We need a fixed panel to fill the gap between a drone's rudder and the standing post of its upper fin. With y across the tail from the boom's axis and z up from the floor, the post's edge is at y −221. The fin's lower edge slopes from (−5.5, 138) to (−221, 59) and closes the top. The rudder's side edge is at y −143 and its bottom at z 12.5; it swings ±35° about a hinge line parallel to y and must never rub.

The panel lies outside the propellers' wash, so the air at 7 m/s puts only about 0.14 N on it. It sits at the very tail, where weight is least welcome. Two a year will do.

With so little load, weight decides: 1 mm foam sheet, laser-cut. The panel is 76 mm wide, 74 mm high beside the rudder and 46.5 mm at the post.

It is glued by its edges along the post and under the sloping fin. The bottom and the side next to the rudder are free. The bottom is level with the rudder's, at z 12.5, so the two make one straight edge and the panel stays clear of the floor.

The seam to the rudder is 2 mm. The rudder's side edge swings in a plane square to the hinge line, so this gap stays the same over the whole ±35°. It only has to cover cutting and hanging errors.

The model, in CadQuery:

```python
"""Fin web. The fixed panel between the rudder and the upper post.

It is drawn flat: x here is the tail's y, y here is the height z above the floor, and the sheet's thickness runs along z.
"""

import cadquery as cq

SHEET = 1
ROOT_Y = 5.5
RUDDER_Z = 90.5
BAND_REAR = (-ROOT_Y, 138)
BAND_KNEE = (-221, 59)
RUDDER = [(-123, 0), (127, 0), (127, -78), (-143, -78), (-143, -11)]    # y, and behind the hinge
RUDDER_SEAM = 2                                 # between the rudder and the fixed web beside it


def on_line(a, b, x):
    return x, a[1] + (b[1] - a[1]) * (x - a[0]) / (b[0] - a[0])


seam, foot = RUDDER[3][0] - RUDDER_SEAM, RUDDER_Z + RUDDER[3][1]
web = (
    cq.Workplane("XY")
    .polyline([(seam, foot), on_line(BAND_REAR, BAND_KNEE, seam), BAND_KNEE, (BAND_KNEE[0], foot)])
    .close()
    .extrude(SHEET)
)

result = web
```
